Two blades make a folding propeller for a spraying drone. This one is for rotors that turn clockwise seen from above.

- It swings on an upright 8 mm post, 21 mm from the rotor's axis. The post's foot has a 1 mm radius, and the washer that lies round it, under the blade, is 0.5 mm thick.
- Between the washers above and below it there is 8 mm of height.
- The hub's middle block has a flat side 12.5 mm from the post. It must stop the blade at 90° each way.
- Each blade lifts 37.5 N at about 5,050 rpm. The controller allows 5,500 rpm.
- Neighbouring rotors stand 849 mm away, with equal propellers; keep 150 mm between tips.
- Folded, it lies along an arm of 385 mm.
- It works outdoors in wet chemicals. Blades are matched in weight.
- 800 a year.

A twisted section repeated 800 times a year, with matched weights, points to a mould. I use PA6-GF30.

The blade reaches 289 mm from its post, so the propeller is 620 mm across and 229 mm remains between neighbours. Twist falls from 21° near the root to 7° at the tip. The chord is widest close in, and thickness runs from 4.4 mm down to 1.7 mm.

The eye takes the pull. At 5,500 rpm, 44 g centred 132 mm out gives 0.044 x 0.132 x 576² = 1.9 kN. The eye is 24 mm across and 8 mm thick; a solid lump would sink in the mould, so I core it from both sides to a 3.4 mm web. About 108 mm² is left across the hole, at 18 MPa. It runs out into the blade as a V.

The shank is 25 mm wide, so its side meets the hub's block at 90°. A chamfer under the 8.25 mm hole clears the post's radius. Bending under lift remains to be tested.

CAD program (build123d, mm):

```python
"""CW blade."""

import math
from build123d import *

UP = (Align.CENTER, Align.CENTER, Align.MIN)
LEAD = 0.4
SIDES = (-1, 1)


def sin(degrees):
    return math.sin(math.radians(degrees))


def cos(degrees):
    return math.cos(math.radians(degrees))


BLADE_T = 8
BLADE_EYE_R = 12
EYE_RING_R, EYE_RIB, EYE_WEB, EYE_TIP, EYE_DRAFT = 7.6, 2.6, 3.4, 42, 1  # the eye's boss runs out in a V, and is cored from both sides
POST_D = 8
POST_PLAY = 0.25
BLADE_ROWS = [  # from the pivot, leading edge, trailing edge, twist, thickness, thickness of the edges
    (16, 12.5, -12.5, 0, 4, 3.9),
    (25, 13, -16, 7, 4.2, 2.6),
    (39, 15, -28, 18, 4.4, 1.2),
    (58, 17, -36, 21, 4.3, 1),
    (90, 17, -35, 18, 4.1, 1),
    (150, 15, -29, 12, 3.5, 1),
    (220, 11, -21, 9, 2.7, 1),
    (272, 7.5, -14.5, 7, 2.1, 1),
    (289, 3, -11, 7, 1.7, 1),
]
BLADE_STATIONS, CAMBER = (16, 20, 25, 31, 39, 48, 58, 72, 90, 115, 150, 185, 220, 250, 272, 283, 289), 0.035


def aim(at, way):
    return Location(Plane(origin=at, z_dir=way))


def lead_in(at, way, d):
    with Locations(aim(at, way)):
        Cone(d / 2 + LEAD, d / 2, LEAD, align=UP, mode=Mode.SUBTRACT)


def tangent(point, centre, radius, side):
    """Where a line from the point touches the circle; side 1 is anticlockwise of the point."""
    x, y = point[0] - centre[0], point[1] - centre[1]
    angle = math.degrees(math.atan2(y, x) + side * math.acos(radius / math.hypot(x, y)))
    return centre[0] + radius * cos(angle), centre[1] + radius * sin(angle)


def lug(centre, radius, first, last):
    """Adds a round lug that runs out to two points, given anticlockwise about it."""
    with Locations(centre):
        Circle(radius)
    Polygon(centre, tangent(first, centre, radius, -1), first, last, tangent(last, centre, radius, 1), align=None)


def blade_row(x):
    """The row at x, on curves through the given rows that never overshoot them."""
    rates = [[(v - u) / (b[0] - a[0]) for u, v in zip(a, b)] for a, b in zip(BLADE_ROWS, BLADE_ROWS[1:])]
    slopes = [rates[0], *([2 * p * q / (p + q) if p * q > 0 else 0 for p, q in zip(a, b)] for a, b in zip(rates, rates[1:])), rates[-1]]
    k = max(i for i, row in enumerate(BLADE_ROWS[:-1]) if row[0] <= x)
    step = BLADE_ROWS[k + 1][0] - BLADE_ROWS[k][0]
    t = (x - BLADE_ROWS[k][0]) / step
    return [(1 + 2 * t) * (1 - t) ** 2 * a + t * (1 - t) ** 2 * step * p + t * t * (3 - 2 * t) * b + t * t * (t - 1) * step * q
            for a, b, p, q in zip(BLADE_ROWS[k], BLADE_ROWS[k + 1], slopes[k], slopes[k + 1])]


def blade_line(x, side, hand):
    """The section's upper (1) or lower (-1) face or its camber line (0), from the leading edge back."""
    _, lead, trail, twist, thick, edge = blade_row(x)
    camber, points = CAMBER * (lead - trail) * (thick - edge) / thick, []
    for u, full in ((0, 0), (0.08, 0.55), (0.3, 1), (0.55, 0.85), (0.8, 0.45), (1, 0)):
        y = lead + (trail - lead) * u
        points.append(Vector(x, hand * y, y * sin(twist) / cos(twist) + camber * 4 * u * (1 - u) + side * (edge + (thick - edge) * full) / 2))
    return Edge.make_spline(points, parameters=[0, 0.08, 0.3, 0.55, 0.8, 1])


hand = -1

sections = []
for x in BLADE_STATIONS:
    upper, lower = blade_line(x, 1, hand), blade_line(x, -1, hand)
    sections.append(Face(Wire([upper, Edge.make_line(upper @ 1, lower @ 1), lower, Edge.make_line(lower @ 0, upper @ 0)])))
start, shank, _, _, tongue, _ = BLADE_ROWS[0]
with BuildPart() as boss:
    with BuildSketch() as outline:
        lug((0, 0), BLADE_EYE_R, (EYE_TIP, -1), (EYE_TIP, 1))
    extrude(amount=BLADE_T / 2, both=True, taper=EYE_DRAFT)
    with BuildSketch(Plane.XZ):
        Polygon(*((x, j * z) for j in SIDES for x, z in ((-start, BLADE_T / 2), (BLADE_EYE_R, BLADE_T / 2), (EYE_TIP, 1))[::-j]), align=None)
    extrude(amount=start, both=True, mode=Mode.INTERSECT)
with BuildPart() as blade:
    loft(sections)
    with BuildSketch():
        lug((0, 0), BLADE_EYE_R - 0.5, (start - 4, -shank), (start - 4, shank))
        with Locations((start, 0)):
            Rectangle(4, 2 * shank, align=(Align.MAX, Align.CENTER))
    extrude(amount=tongue / 2, both=True)
    add(boss.part)
    with BuildSketch(Plane.XY.offset(EYE_WEB / 2), -Plane.XY.offset(-EYE_WEB / 2)) as cores:
        add(outline.sketch)
        offset(amount=-EYE_RIB)
        Circle(EYE_RING_R, mode=Mode.SUBTRACT)
    extrude(amount=BLADE_T, mode=Mode.SUBTRACT)
    Hole((POST_D + POST_PLAY) / 2)
    lead_in((0, 0, -BLADE_T / 2), (0, 0, 1), POST_D + POST_PLAY)

result = blade.part
```
